Our rail vehicle has two kinds of side roller, and I want one hub for both: eight steer it between the rail's walls, eight hold it to a branch guide. That makes 6,400 hubs a year.

Each takes one sealed 608 bearing (8 × 22 × 7 mm). A urethane tread with a 28 mm bore is bonded on, either 40 across and 14 wide or 35 across and 11 wide, centred on the hub. The bearing's inner ring sits on a 12 mm spacer that holds it 4.5 mm off a plate for the first kind and 3 mm for the second. The hub mustn't touch plate or spacer.

At worst one roller takes the vehicle's whole side force in a curve, 160 N, and it spins at up to 1,100 rpm. The bearing must not work its way out. Low mass is welcome.

A common hub has to suit the narrower tread and the lower spacer. I make it 11 mm wide and 28 mm across, turned from 6061 to keep it light.

The bearing seat is 21.99 mm, a light press. A shoulder 1.5 mm thick stops the bearing on the plate side, and a standard 22 mm circlip holds it on the other, so it doesn't rely on the press fit alone. The shoulder reaches 1.5 mm past the bearing, which leaves 1.5 mm to the plate even with the 3 mm spacer. Its 19.6 mm opening clears the 12 mm spacer easily.

The bearing's middle lies only 0.5 mm from the tread's, so the 160 N hardly tilts it, and one bearing is enough.

The circlip groove is 23 mm across, which still leaves 2.5 mm of wall under the tread. A 0.3 mm chamfer at the open end leads the bearing in.

CAD program (FreeCAD, mm):

```python
"""Roller hub. Origin in its middle. The bearing lies between a shoulder and a circlip"""

import FreeCAD as App
import Part
from FreeCAD import Vector

BEARINGS = {"685": (5, 11, 5), "686": (6, 13, 5), "608": (8, 22, 7), "6901": (12, 24, 6), "6004": (20, 42, 12)}
GROOVE_W = 1.1
BORE_GROOVE_D = 23
GRIP = 0.01  # the seats of outer rings are so much under size, M7
ROLLER_HUB_D = 28
ROLLER_HUB_W = 11
ROLLER_SHOULDER = 1.5


def profile(corners):
    """The half section (radius, height) of a round piece."""
    points = [Vector(x, 0, z) for x, z in corners]
    return Part.Face(Part.makePolygon(points + points[:1]))


_, seat_d, seat_w = BEARINGS["608"]
r, half, groove = (seat_d - GRIP) / 2, ROLLER_HUB_W / 2, BORE_GROOVE_D / 2
floor = ROLLER_SHOULDER - half
clip = floor + seat_w
section = profile([(r - 1.2, -half), (ROLLER_HUB_D / 2, -half), (ROLLER_HUB_D / 2, half), (r + 0.3, half), (r, half - 0.3),
                   (r, clip + GROOVE_W), (groove, clip + GROOVE_W), (groove, clip), (r, clip), (r, floor), (r - 1.2, floor)])

result = section.revolve(Vector(0, 0, 0), Vector(0, 0, 1), 360)
Part.show(result)
```
